We need the tub that forms the bottom of an electric furnace, 300 a year. Datum: middle of the front edge, underside; x right, y back, z up. The housing above is 650 × 620 and its deck's top lies at z 275. Front and top stay open.

- Load: 120 kg on the side walls; a 60 kg transformer on cross bars at y 302 and 498.
- Feet, M8: x ±270, y 40 and 580, through the floor into the threads of two more cross bars, 40 × 10 mm and 636 mm long, welded onto it.
- Rear cover, M4: x ±246, z 37.5 and 237.5; wiring access between.
- Right wall: breaker nose 36 × 45 high at y 530, z 133; M4 screws at y 497 and 563.
- Rear: M25 gland at x 290, z 220.
- Floor, M4 (x, y): (0, 190), (260, 190), (134, 402), (246, 402), (75, 334), (75, 396).
- Floor, M6 earths: (190, 540), (72, 112), (−215, 115), (−200, 545).
- Cooling air: 3,500 mm² or more, low in the side walls, finger-safe.

The load comes down the side walls and across the floor, so floor and walls are one U folded from 2 mm DC01. The 275 mm high walls act as deep beams between the front and rear feet. The feet stand 55 mm inside the walls; 180 kg is 45 kg a foot on average, and over that arm makes 24 N m. That would bend bare 2 mm sheet, but the bars over the feet take it at about 46 MPa. At 300 a year, laser cutting and folding need no tools of their own.

At the rear, each wall turns in by 90 mm. These posts stiffen the open end, take the cover's screws and the gland, and leave 470 mm between them for wiring. The lower corners are relieved so that the bends do not meet.

Air enters by two rows of nine slots in each wall, 30 × 4 mm. That is 36 × 117 = 4,200 mm², and a finger cannot pass 4 mm.

The breaker window has 0.2 mm of play all round. The M4 points on floor and posts are 5.4 mm holes for clinch nuts, since 2 mm sheet holds too little thread. The earth studs press into 6 mm holes.

CAD program (build123d, mm):

```python
"""Base tub."""

from build123d import *

SIDES = (-1, 1)
RIGHT = (1, 0, 0)
LEFT = (-1, 0, 0)
BACK = (0, 1, 0)
THICK = 2
RELIEF, SEAM = 0.5, 0.2
CLEAR = {3: 3.4, 4: 4.5, 5: 5.5, 6: 6.6, 8: 9}
CLINCH_HOLE = {3: 4.2, 4: 5.4, 5: 6.4}
WIDTH, DEPTH = 650, 620
HALF = WIDTH / 2
FOOT_H = 20
BASE_H = 275
VENT, VENT_PITCH, VENT_COUNT, VENT_Y, VENT_Z = (30, 4), (62, 20), (9, 2), 297, 23
REAR_POST = 90
FOOT_X = 270
FOOT_YS = (40, 580)
BASE_BACK_PITCH = (492, 200)
BREAKER_Y, BREAKER_Z, BREAKER_W, BREAKER_NOSE, BREAKER_SCREWS = 530, 133, 36, 45, 66
SINK_AT = (190, 420)
FIN_PITCH = 14
SINK_FOOT = 36
SINK_SCREWS = 8 * FIN_PITCH
CT_AT = (75, 365)
CT_SCREWS = 62
DIN_AT = (130, 190)
DIN_SCREWS = 260
GLAND_X = 290
GLAND_Z = 220
GLAND_D = 25
EARTH_ATS = [(190, 540), (72, 112), (-215, 115)]
LINK_EARTH = (-200, 545)


def at(point, z_dir, x_dir=None):
    return Plane(point, x_dir=x_dir, z_dir=z_dir).location


def grid(x_pitch, y_pitch, columns=2, rows=2):
    return [((i - (columns - 1) / 2) * x_pitch, (j - (rows - 1) / 2) * y_pitch) for i in range(columns) for j in range(rows)]


BASE = Pos(0, 0, FOOT_H)
SIDE_WALL = at((HALF, BREAKER_Y, FOOT_H), RIGHT, BACK)
BREAKER = SIDE_WALL * Pos(0, BREAKER_Z)
GLAND = at((GLAND_X, DEPTH, FOOT_H + GLAND_Z), BACK, LEFT)
DIN_HOLES = [(DIN_AT[0] + s * DIN_SCREWS / 2, DIN_AT[1]) for s in SIDES]
SINK_HOLES = [(SINK_AT[0] + s * SINK_SCREWS / 2, SINK_AT[1] - SINK_FOOT / 2) for s in SIDES]
CT_HOLES = [(CT_AT[0], CT_AT[1] + s * CT_SCREWS / 2) for s in SIDES]


def folded(plane, points, length, t):
    """Sheet whose middle follows points, reaching half its length to each side of plane."""
    with BuildPart() as sheet:
        with BuildSketch(plane):
            with BuildLine():
                FilletPolyline(*points, radius=1.5 * t)
            trace(line_width=t)
        extrude(amount=length / 2, both=True)
    return sheet.part


def channel(plane, width, depth, length, t, lip=0):
    """A U by its outer sizes, standing on its web, with lips turned inward if asked."""
    x = (width - t) / 2
    wall = [(x, t / 2), (x, depth - t / 2), (width / 2 - lip, depth - t / 2)] if lip else [(x, t / 2), (x, depth)]
    return folded(plane, [(-u, v) for u, v in reversed(wall)] + wall, length, t)


def holes(place, points, d, reach=THICK):
    """Holes in the piece being built, at points of a plane and reach deep to both sides of it."""
    with Locations(*[place * Pos(*point) for point in points]):
        Cylinder(d / 2, 2 * reach, mode=Mode.SUBTRACT)


corner = 2 * THICK + RELIEF
x, y = HALF - THICK / 2, DEPTH - THICK / 2
with BuildPart() as tub:
    add(channel(Plane.XZ.offset((corner - DEPTH) / 2), WIDTH, BASE_H, DEPTH - corner, THICK))
    for s in SIDES:  # rear posts
        post = [(s * x, DEPTH - 2 * corner), (s * x, y), (s * (HALF - REAR_POST), y)]
        add(folded(Plane.XY.offset((BASE_H + corner) / 2), post, BASE_H - corner, THICK))
    with BuildSketch(Plane.YZ):
        with Locations((VENT_Y, VENT_Z)), GridLocations(*VENT_PITCH, *VENT_COUNT):
            SlotOverall(*VENT)
    extrude(amount=HALF, both=True, mode=Mode.SUBTRACT)
    breaker = BASE.inverse() * BREAKER
    with Locations(breaker):
        Box(BREAKER_W + 2 * SEAM, BREAKER_NOSE + 2 * SEAM, 2 * THICK, mode=Mode.SUBTRACT)
    holes(breaker, grid(BREAKER_SCREWS, 0, 2, 1), CLEAR[4])
    holes(at((0, DEPTH, BASE_H / 2), BACK, LEFT), grid(*BASE_BACK_PITCH), CLINCH_HOLE[4])
    holes(BASE.inverse() * GLAND, [(0, 0)], GLAND_D + SEAM)
    holes(Pos(), [(s * FOOT_X, y) for s in SIDES for y in FOOT_YS], CLEAR[8])
    holes(Pos(), DIN_HOLES + SINK_HOLES + CT_HOLES, CLINCH_HOLE[4])
    holes(Pos(), [*EARTH_ATS, LINK_EARTH], 6)

result = tub.part
```
